This shaft carries one wheel of an outdoor robot vehicle directly and drives it through a gear; 400 are needed a year. Along it, from the inner end, come a 6204 bearing at 0 to 14 mm, a 22 mm bore gear at 16.5 to 32.5, a 2 mm shim, a second 6204 at 34.5 to 48.5, a seal sleeve to 60 and a 20 mm bore hub to 90.5. Gear and hub have 6 mm keys, 14 and 25 mm long. The wheel's middle is at 87 mm. The drive gives 87 Nm at peak, in both directions. While the vehicle turns on the spot, the ground pushes up with 490 N and sideways with 305 N, on a tyre of 193 mm radius. The hub must come off with hand tools.

Side force bends this shaft more than weight does. Where the hub's keyway begins, 24.5 mm inboard of the wheel's middle, the moment is 490 x 0.0245 + 305 x 0.193 = 71 Nm. The keyed 20 mm section has a modulus of about 640 mm³, so it sees 110 MPa in rotating bending. Quenched and tempered 42CrMo4 leaves room for the notch.

A 27 mm collar separates the inner bearing from the gear. Outward of it every seat steps down, so all the rest goes on from the outer end. The gear's seat is 22.05 mm, a heavy press fit meant to carry the reversing torque and spare the short key. The hub's seat is 19.97 mm, so it slides off. That seat stops 0.5 mm inside the hub's face, so a nut on the M16 end clamps the hub and not the shoulder. The shaft is turned, its keyways are milled and its seats ground.

The part in OpenSCAD (millimetres):

```openscad
// Output shaft. z runs outward; the inner end, the brief's 0 mm, lies at z = 3.

$fn = 96;
eps = 0.01;

TRACK = 636;
TRAY_W = 444;
PLATE_T = 6;
DRIVE_X = TRAY_W / 2 + PLATE_T;
BEARING_6204 = [20, 47, 14];  // bore, outside diameter, width
INNER_6204_Z = 3;
OUTER_6204_Z = 37.5;
GEAR_Z = 19.5;
GEAR_HUB_TOP = 35.5;
GEAR_BORE = 22;
COLLAR_D = 27;
SHAFT_D = 20;
SHAFT_END = 119;
THREAD_D = 16;
THREAD_RELIEF = [13, 4];  // diameter, width
SLIP = 0.03;
GEAR_PRESS = 0.05;  // u6 in the output gear's H6 bore: the seat itself carries the reversing torque, and spares the short key
JOURNAL = BEARING_6204[0] + 0.01;  // k5
LEAD_IN = 0.5;
GEAR_KEY = [6, 14, 3.5, 27.5];  // width, length, depth, middle
HUB_KEY = [6, 25, 3.5, 78];
SPLIT_Z = 17;
HUB_PILOT_H = 6;
WHEEL_Z = TRACK / 2 - DRIVE_X;
RIM_T = 2.5;
HUB_FACE = WHEEL_Z - RIM_T;
HUB_TOP = HUB_FACE + HUB_PILOT_H;
SEAT_END = HUB_TOP - 0.5;  // the nut clamps the hub, not the shoulder

// Closed keyway on +x.
module shaft_keyway(key, seat_d) {
    width = key[0];
    length = key[1];
    depth = key[2];
    middle = key[3];
    translate([seat_d / 2 - depth, 0, middle])
        rotate([0, 90, 0])
            hull()
                for (side = [-1, 1])
                    translate([side * (length - width) / 2, 0, 0])
                        cylinder(d = width, h = depth + 1);
}

// One diameter of a turned piece, from the bottom up, with its chamfers.
function land(d, low, high, lead_low = 0, lead_high = 0) = [
    if (lead_low > 0) [d / 2 - lead_low, low],
    [d / 2, low + lead_low],
    [d / 2, high - lead_high],
    if (lead_high > 0) [d / 2 - lead_high, high]
];

SLEEVE_Z = OUTER_6204_Z + BEARING_6204[2];
GEAR_SEAT_END = GEAR_HUB_TOP - 0.2;
JOURNAL_END = SLEEVE_Z - 0.5;
RELIEF_END = SEAT_END + THREAD_RELIEF[1];
OUTPUT_SHAFT_LINE = concat(
    land(JOURNAL, INNER_6204_Z, SPLIT_Z, lead_low = LEAD_IN),
    land(COLLAR_D, SPLIT_Z, GEAR_Z),
    land(GEAR_BORE + GEAR_PRESS, GEAR_Z, GEAR_SEAT_END, lead_high = 0.3),
    land(JOURNAL, GEAR_SEAT_END, JOURNAL_END),
    land(SHAFT_D - SLIP, JOURNAL_END, SEAT_END, lead_high = LEAD_IN),
    land(THREAD_RELIEF[0], SEAT_END, RELIEF_END),
    land(THREAD_D, RELIEF_END, SHAFT_END, lead_high = 1.5)
);

difference() {
    rotate_extrude()
        polygon(concat([[0, INNER_6204_Z]], OUTPUT_SHAFT_LINE, [[0, SHAFT_END]]));
    shaft_keyway(GEAR_KEY, GEAR_BORE);
    shaft_keyway(HUB_KEY, SHAFT_D);
}
```
